A robot cleaner drives on two wheels, and each needs a tread that grips tile, wood and thin mats and can pull the machine over a 12 mm door sill.

Datum: the wheel's axis and middle plane.

- Hub: rigid ABS drum, 16 mm wide. It is 56 mm across near the middle and 55.7 at its edges. A ring 2 mm wide and 58 mm across runs round the middle.
- Floor: 32 mm below the axis when the robot stands level.
- Room: the wheel arch leaves 34 mm radius and 18 mm width.

One wheel may carry the whole loaded robot, 23 N. Drive torque peaks at 0.35 N m, forward and back. The tread must not creep on the hub or leave marks on floors. It meets dust, hair and water with mild cleaner. Quantity: 100,000 a year.

A separate rubber ring would have to be stretched on and glued. I inject TPE straight over the ABS hub instead, in a grade that bonds to ABS and doesn't mark floors.

- **Bond:** 0.35 N m at 28 mm radius is 12.5 N, spread over some 2,800 mm² of drum, or less than 0.01 MPa. The hub's ring sits in the tyre and keeps it from walking off sideways.
- **Section:** 32 mm outer radius gives 4 mm of soft material on the drum and 3 mm over the ring. The tread is full width at 16 mm.
- **Tread:** 24 cross grooves, 2.8 mm wide and about 1.4 mm deep, give edges that catch on a sill. About 1.6 mm remains between groove and ring.
- **Mould:** it parts in the middle of the tread. The tread falls 0.1 mm to each side, and the grooves widen outward by 1 degree, so both halves draw straight off.
- **Edges:** 1.2 mm chamfers.

CAD program (build123d, mm):

```python
"""Tyre."""

import math
from build123d import *

DRAFT = 1
WHEEL_R = 32
WHEEL_W = 16
HUB_R = 28
LUGS = 24
CUT = Mode.SUBTRACT


def tan(degrees):
    return math.tan(math.radians(degrees))


def turned(profile, arc=360, start=0, fillets=None):
    """A profile of (radius, z) points, turned about z; `fillets` gives the radius at some of these points."""
    with BuildPart() as body:
        with BuildSketch(Plane.XZ.rotated((0, 0, start))) as section:
            Polygon(*profile, align=None)
            for corner, r in (fillets or {}).items():
                fillet(section.vertices().sort_by_distance(corner)[0], r)
        revolve(axis=Axis.Z, revolution_arc=arc)
    return body.part


def slab(x0, x1, y0, y1, z0, z1, draft=0, r=0):
    """A block with corner radius r, of the given size at z0, that narrows toward z1 by its draft."""
    with BuildPart() as body:
        for z, less in ((z0, 0), (z1, abs(z1 - z0) * tan(draft))):
            with BuildSketch(Plane.XY.offset(z)):
                with Locations(((x0 + x1) / 2, (y0 + y1) / 2)):
                    size = abs(x1 - x0) - 2 * less, abs(y1 - y0) - 2 * less
                    RectangleRounded(*size, r - less) if r else Rectangle(*size)
        loft(ruled=True)
    return body.part


def hub_envelope():
    half = WHEEL_W / 2
    return turned([(0, half), (HUB_R - 0.15, half), (HUB_R, 1), (HUB_R + 1, 1), (HUB_R + 1, -1), (HUB_R, -1), (HUB_R - 0.15, -half), (0, -half)])


half = WHEEL_W / 2
with BuildPart() as tyre:
    add(turned([(0, half), (WHEEL_R - 1.2, half), (WHEEL_R - 0.1, half - 1.2), (WHEEL_R, 0), (WHEEL_R - 0.1, 1.2 - half), (WHEEL_R - 1.2, -half), (0, -half)]))
    add(hub_envelope(), mode=CUT)
    with PolarLocations(WHEEL_R, LUGS, 180 / LUGS):
        add(slab(-1.4, 1, -1.4, 1.4, 0, half, -DRAFT), mode=CUT)
        add(slab(-1.4, 1, -1.4, 1.4, 0, -half, -DRAFT), mode=CUT)

result = tyre.part
```
